**Moving core of a proportional gas valve**

- Datum: the upper face of the upper of two flat springs, which carry the core at its lower end, valve shut. Heights are upward.
- That spring's hub is 5.5 mm across. An M3 stud from below clamps it to the core and reaches 4 mm above the datum.
- The core moves in a non-magnetic tube. The bore is 12.5 mm up to 1.8 mm height, then 8 mm.
- The fixed magnetic pole's face is at 15.7 mm.
- A return spring, 3.6 mm outside, acts down on the core. Its fixed end is at 16.7 mm, and it gives 0.6 N at 9.7 mm length.
- The coil pulls at least 1.4 N when hot.
- Control takes place within 0.02 mm of lift. Travel must end at 0.5 mm, without the core touching the pole.
- Dry process gas at 3 bar. 240 a year.

Steps of microns rule out any rubbing. The body is therefore 7.7 mm in diameter, 0.15 mm clear of the 8 mm bore all round, and the flat springs do all the guiding.

The material must carry flux and resist the gas without plating that could flake, so it is ferritic stainless steel 430, turned from bar.

At 15 mm long the core leaves a 0.7 mm gap to the pole. A collar 9.5 mm across has its top at 1.3 mm and meets the tube's step at 1.8 mm. Travel ends at 0.5 mm, with 0.2 mm of gap left, so the core cannot stick to the pole.

Below the collar a 5.5 mm hub, 0.5 mm high, matches the spring's hub and keeps the collar off its arms.

The M3 thread is 5 mm deep. From the top, a 4 mm pocket 8 mm deep seats the return spring at 7 mm height, which gives its 9.7 mm length. Pole face, flank and pocket are cut in one chucking.

CAD program (build123d, mm):

```python
"""Plunger. It stands on two crown springs, clear of the tube all round, so that it moves by microns without sticking.
The brief's datum lies at z = 31; z points upward."""

from build123d import *

COARSE = {3: 0.5, 4: 0.7, 5: 0.8, 6: 1, 16: 2}
PLUNGER_D = 7.7
PLUNGER_Z = (31, 46)
PLUNGER_POCKET = 4
COLLAR_D, COLLAR_Z = 9.5, (31.5, 32.3)
HOLDER_THREAD = 3
HOLDER_Z = (28, 35)
CROWN_HUB = 5.5
PLUNGER_SPRING_Z = (38, 47.7)


def boss(d, z0, z1, mode=Mode.ADD):
    with Locations((0, 0, (z0 + z1) / 2)):
        Cylinder(d / 2, abs(z1 - z0), mode=mode)


def bore(d, z0, z1):
    boss(d, z0, z1, Mode.SUBTRACT)


low, high = PLUNGER_Z
with BuildPart() as plunger:
    boss(CROWN_HUB, low, high)
    boss(COLLAR_D, *COLLAR_Z)
    boss(PLUNGER_D, COLLAR_Z[0], high)
    bore(HOLDER_THREAD, low, HOLDER_Z[1] + 1)  # M3
    bore(HOLDER_THREAD - COARSE[HOLDER_THREAD], low, high)
    bore(PLUNGER_POCKET, PLUNGER_SPRING_Z[0], high)

result = plunger.part
```
